This housing joins a robot's forearm to its tilting hand. The forearm axis z, positive toward the load, crosses the tilt axis y at the origin. The forearm ends at z = -142 in a flange 130 across and 10 thick, with eight M8 screws from behind on a 114 circle and a 6 mm dowel at 57 radius. The tilt gearbox seats at y = 46: 118 pilot, eight M8 on a 96 circle. A trunnion with a 43 mm spigot and six M5 screws on a 53 circle seats at y = -52. Two nested shafts come in along z. A 72 mm bearing at z = -76 to -57 and a sealed 72 mm sleeve behind it, back to -135, carry the outer one; a 75 mm circlip holds them against a 56 × 72 × 1 washer in front. A 32 × 9 bearing at z = 32 to 41 locates the inner; a 32 mm circlip holds it, and a 32 × 5 cap in front closes the bore. A gauge that finds the tilt axis's zero puts a 6 mm pin into the hub at x = -50, y = 3. The mitre gears inside are up to 67 across and run in grease. Peak tilt torque is 1,000 N·m; 300 a year.

Two crossing axes, five machined seats and a grease room suit one ductile iron casting, parted through both axes round a T-shaped core.

The neck is 90 mm across. Over the 72 mm bearing bore it keeps a 9 mm wall, and round the gear 7 mm, where 1,000 N·m gives 1,000,000/35,200 = 28 MPa. In front of that bearing the bore narrows to 68, so the 67 mm gear still passes through from behind. That leaves a shoulder only 2 mm wide, too little beside the bearing's rounded corner (a 6306 wants a bore of 65 at most), so the 1 mm washer between them backs the outer ring.

The collar is 142 across and takes the forearm's flange in an 18 mm deep recess, so the pilot centres the wrist and the dowel sets the angle. The mouth is bored to 75 for the circlip. A 20° taper then leads the sleeve's O-ring into the 72 bore, clear of the groove's edges.

A disc 154 across carries the tilt gearbox, with an O-ring groove in its face. The front wall is bored for the small bearing, and a plugged port in the side wall takes grease.

The part in CadQuery (millimetres):

```python
"""Wrist body."""

import math
import cadquery as cq

PITCH = {5: 0.8, 8: 1.25, 14: 1.5}  # M14 x 1.5 is the grease plugs' thread
LEAD_IN = 0.5
SEAL_GROOVE = (2.7, 1.5)


def polar(r, angle):
    return r * math.cos(math.radians(angle)), r * math.sin(math.radians(angle))


def bolt_circle(d, count, start=0):
    return [polar(d / 2, start + 360 * k / count) for k in range(count)]


PLUG_SEAT = (21, 4.5)
J5_SEAT, J5_THICK, J5_FACE, J5_HEAD = 76, 14, 44, 118
COLLAR_RADIUS, COLLAR_BACK, COLLAR_FRONT, COLLAR_ROUND, WRIST_SEAT, WRIST_PILOT = 71, -160, -123, 3, -142, 130
NECK, WRIST_HUB, WRIST_DISC, WRIST_NEAR, WRIST_FAR = 45, 50, 77, -52, 50
NECK_ROOM, NECK_LAND, MITRE_ROOM, HUB_ROOM = 31, (68, -45), 38, 37
NECK_BEARING = (30, 72, 19)
CROSS_BEARING = (15, 32, 9)
SLEEVE_BACK = -135
CROSS_SEAT = 32
LARGE_MITRE_BACK = 56
COLLAR_DOWEL = 6, 16  # ISO 2338; it clocks the wrist
DISC_FACE = J5_SEAT + J5_THICK - J5_FACE
PORT_FACE = WRIST_HUB + 1
GAUGE_PIN = 6

NECK_MOUTH, NECK_LEAD = 75, (2.5, 20)  # the taper's length and degrees
FRONT_FACE, FRONT_MOUTH, FRONT_BOSS, FRONT_CLIP = 54, 48, 28, CROSS_SEAT + CROSS_BEARING[2]  # the inner shaft's locating bearing
CLIP_GROOVE = (33.7, 1.3)
NECK_GROOVE = (78, 2.65)
J5_GROOVE = 108


def spin(profile, plane):
    """Revolves corners (radius, height) or (radius, height, fillet) about the plane's y axis."""
    sketch = cq.Sketch().polygon([p[:2] for p in (*profile, profile[0])])
    for x, y, r in (p for p in profile if len(p) == 3):
        sketch = sketch.vertices(cq.selectors.NearestToPointSelector((x, y, 0))).fillet(r).reset()
    return cq.Workplane(plane).placeSketch(sketch).revolve(360, (0, 0, 0), (0, 1, 0))


def drill(body, face, points, *bores):
    """Coaxial flat-bottomed bores (diameter, depth), all measured from the face."""
    for d, depth in bores:
        body = body.copyWorkplane(face).pushPoints(points).hole(d, depth)
    return body


def tap(body, face, points, d, length, depth):
    return drill(body, face, points, (d, length), (round(d - PITCH[d], 1), depth))


def wrist_body_outside():
    neck = spin([(0, COLLAR_BACK), (COLLAR_RADIUS, COLLAR_BACK, COLLAR_ROUND), (COLLAR_RADIUS, COLLAR_FRONT - 1, 4),
                 (NECK + 5, COLLAR_FRONT, 7), (NECK, -80, 60), (NECK, 0), (0, 0)], "XZ")
    hub = spin([(0, WRIST_NEAR), (WRIST_HUB - 6, WRIST_NEAR), (WRIST_HUB, WRIST_NEAR + 8, 8), (WRIST_HUB, 14, 20),
                (WRIST_HUB + 7, 26, 10), (WRIST_HUB + 7, 39.5, 3), (WRIST_DISC, 41.5, 5), (WRIST_DISC, WRIST_FAR),
                (0, WRIST_FAR)], "XY")
    port = (
        cq.Workplane("XY")
        .polyline([(PORT_FACE - 8, 0), (PORT_FACE - 8, 15), (PORT_FACE, 13), (PORT_FACE, 0)])
        .close()
        .revolve(360, (0, 0, 0), (1, 0, 0))
    )
    return neck.union(hub).union(port)


def wrist_body_room():
    neck = spin([(0, COLLAR_BACK), (NECK_ROOM, COLLAR_BACK), (NECK_ROOM, NECK_LAND[1]),
                 (MITRE_ROOM - 2.5, NECK_LAND[1] + 1.5), (MITRE_ROOM, -38, 6), (MITRE_ROOM, -22, 10),
                 (NECK_ROOM, 0), (0, 0)], "XZ")
    hub = spin([(0, WRIST_NEAR + 17), (HUB_ROOM, WRIST_NEAR + 17, 4), (HUB_ROOM, WRIST_FAR), (0, WRIST_FAR)], "XY")
    boss = spin([(0, FRONT_BOSS), (20, FRONT_BOSS, 2), (22, HUB_ROOM + 1), (0, HUB_ROOM + 1)], "XZ")
    return neck.union(hub).cut(boss)


# Neck bore: pilot, sleeve mouth with its groove, tapered lead-in, bearing seat and land
pilot, mouth, seat, land = WRIST_PILOT / 2, NECK_MOUTH / 2, NECK_BEARING[1] / 2, NECK_LAND[0] / 2
lead = NECK_LEAD[0] * math.tan(math.radians(NECK_LEAD[1]))
neck_bore = spin([
    (0, COLLAR_BACK), (pilot + 1, COLLAR_BACK), (pilot, COLLAR_BACK + 1), (pilot, WRIST_SEAT),
    (mouth + LEAD_IN, WRIST_SEAT), (mouth, WRIST_SEAT + LEAD_IN), (mouth, SLEEVE_BACK - NECK_GROOVE[1]),
    (NECK_GROOVE[0] / 2, SLEEVE_BACK - NECK_GROOVE[1]), (NECK_GROOVE[0] / 2, SLEEVE_BACK),
    (seat + lead, SLEEVE_BACK), (seat, SLEEVE_BACK + NECK_LEAD[0]), (seat, -LARGE_MITRE_BACK),
    (land, -LARGE_MITRE_BACK), (land, NECK_LAND[1] + 2), (0, NECK_LAND[1] + 2),
], "XZ")

# Front bore: bearing seat with its clip groove
cross = CROSS_BEARING[1] / 2
front_bore = spin([
    (0, FRONT_BOSS), (29 / 2, FRONT_BOSS), (29 / 2, CROSS_SEAT), (cross, CROSS_SEAT), (cross, FRONT_CLIP),
    (CLIP_GROOVE[0] / 2, FRONT_CLIP), (CLIP_GROOVE[0] / 2, FRONT_CLIP + CLIP_GROOVE[1]),
    (cross, FRONT_CLIP + CLIP_GROOVE[1]), (cross, FRONT_MOUTH - LEAD_IN), (cross + LEAD_IN, FRONT_MOUTH),
    (35 / 2, FRONT_MOUTH), (35 / 2, FRONT_FACE), (0, FRONT_FACE),
], "XZ")

disc_bore = spin([(0, WRIST_FAR - 4), (J5_HEAD / 2, WRIST_FAR - 4), (J5_HEAD / 2, WRIST_FAR - LEAD_IN),
                  (J5_HEAD / 2 + LEAD_IN, WRIST_FAR), (0, WRIST_FAR)], "XY")
trunnion_bore = spin([(0, WRIST_NEAR), (43 / 2 + LEAD_IN, WRIST_NEAR), (43 / 2, WRIST_NEAR + LEAD_IN),
                      (43 / 2, WRIST_NEAR + 18), (0, WRIST_NEAR + 18)], "XY")

groove_width, groove_depth = SEAL_GROOVE
seal_groove = (
    cq.Workplane("ZX", origin=(0, DISC_FACE, 0))
    .circle(J5_GROOVE / 2 + groove_width)
    .circle(J5_GROOVE / 2)
    .extrude(-groove_depth)
)

body = (
    wrist_body_outside()
    .cut(wrist_body_room())
    .cut(neck_bore)
    .cut(disc_bore)
    .cut(trunnion_bore)
    .cut(front_bore)
    .cut(seal_groove)
)

# Each face's workplane looks out of the metal
collar_face = cq.Workplane(cq.Plane((0, 0, WRIST_SEAT), (1, 0, 0), (0, 0, -1)))
disc_face = cq.Workplane("ZX", origin=(0, DISC_FACE, 0))
trunnion_face = cq.Workplane("XZ", origin=(0, WRIST_NEAR, 0))
port_face = cq.Workplane("YZ", origin=(PORT_FACE, 0, 0))
gauge_face = cq.Workplane(cq.Plane((-WRIST_HUB, 3, 0), (0, 1, 0), (-1, 0, 0)))

body = tap(body, collar_face, bolt_circle(114, 8, 22.5), 8, 12, 15)
body = drill(body, collar_face, [(57, 0)], (COLLAR_DOWEL[0], 8))
body = tap(body, disc_face, bolt_circle(96, 8, 22.5), 8, 15, 19)
body = tap(body, trunnion_face, bolt_circle(53, 6), 5, 11, 14)
body = drill(body, port_face, [(0, 0)], PLUG_SEAT)
body = tap(body, port_face, [(0, 0)], 14, 17, 20)
body = drill(body, gauge_face, [(0, 0)], (GAUGE_PIN, 7))

result = body
```
